A bench vise's slide carries the front jaw and guides it in the body. Distances run back from the bore's mouth.

- The bore is 70 mm across and 144 mm long, with a keyway 12.1 mm wide reaching 39 mm below the axis.
- The jaw's socket is 69.5 mm across and 84 mm deep. Closed, its open end is 14 mm ahead of the mouth. The jaw can be heated to 200 °C. A 12 mm notch under the socket, 22 mm deep, can take a key's end.
- Travel is 192 mm, with at least 100 mm left in the bore.
- A fixed nut, 48 mm across, lies inside and floats 0.5 mm. From 302 mm back it is 70 mm across.
- Two 8 mm pins enter the nut from left and right, 274 mm back.
- Clamping: 15 kN, 162 mm above the axis.
- Lathe work is limited to 350 mm; cost matters. 2,000 a year.

Closed, the barrel can reach 300 mm behind the mouth, just short of the nut's wide end. Adding 14 mm of gap and 84 mm of socket makes it 398 mm long, and 108 mm stay in the bore at full travel.

That is too long for the lathe, so I use C45 tube of 2 3/4 x 3/8 in, sold ground to h8. Its 69.85 mm outside runs in the bore as bought, with 0.15 mm of clearance, and its 50.8 mm bore clears the nut. Bending of 2.4 kN m gives about 110 MPa at the key slot.

The jaw end is ground to 69.59 mm for a shrink fit of 0.09 mm. A slot underneath, 12 mm wide, holds a key and leaves 5 mm of wall, with three M4 holes for its screws. Two slots at the rear, 10 mm wide and 33 mm deep, pass the pins; near full opening the slots' roots may yield locally.

The model, in CadQuery:

```python
"""Barrel. Lies along x from its rear end, with the key's slot underneath."""

import cadquery as cq

SOCKET_D = 69.5
SOCKET_DEPTH = 84
NOTCH_DEPTH = 22  # takes the key's end, which sets the jaws level and keeps them so
BORE_D = 70
BARREL_D, BARREL_BORE, BARREL_L = 69.85, 50.8, 398
BARREL_SEAT_D, BARREL_SEAT_L = SOCKET_D + 0.09, SOCKET_DEPTH + 1  # the jaw is shrunk on at 200 C
BARREL_TIP_D, BARREL_TIP_L = BARREL_D - 0.8, 2  # eased, so that it doesn't scrape the bore
FORK_W, FORK_L = 10, 28  # two slots pass the nut's pins, so that the barrel reaches the tail
KEY_W, KEY_H, KEY_FROM, KEY_SEAT = 12, 8, 36, 30.5
KEY_L = BARREL_L - SOCKET_DEPTH + NOTCH_DEPTH - 2 - KEY_FROM
KEY_SCREWS = [-120, 0, 120]
KEY_THREAD = 4

shoulder = BARREL_L - BARREL_SEAT_L
barrel = (
    cq.Workplane("XY")
    .polyline([
        (0, BARREL_BORE / 2), (BARREL_L, BARREL_BORE / 2), (BARREL_L, BARREL_SEAT_D / 2), (shoulder, BARREL_SEAT_D / 2),
        (shoulder, BARREL_D / 2), (BARREL_TIP_L, BARREL_D / 2), (0, BARREL_TIP_D / 2),
    ])
    .close()
    .revolve(360, (0, 0, 0), (1, 0, 0))
)

key_slot = (
    cq.Workplane("XY", origin=(KEY_FROM + KEY_L / 2, 0, -KEY_SEAT))
    .slot2D(KEY_L + KEY_W, KEY_W)
    .extrude(-KEY_H)
)
fork = cq.Workplane("XZ").slot2D(2 * FORK_L + FORK_W, FORK_W).extrude(BORE_D, both=True)
screws = (
    cq.Workplane("XY")
    .pushPoints([(KEY_FROM + KEY_L / 2 + x, 0) for x in KEY_SCREWS])
    .circle(KEY_THREAD / 2)
    .extrude(-BORE_D)
)

result = barrel.cut(key_slot).cut(fork).cut(screws)
```
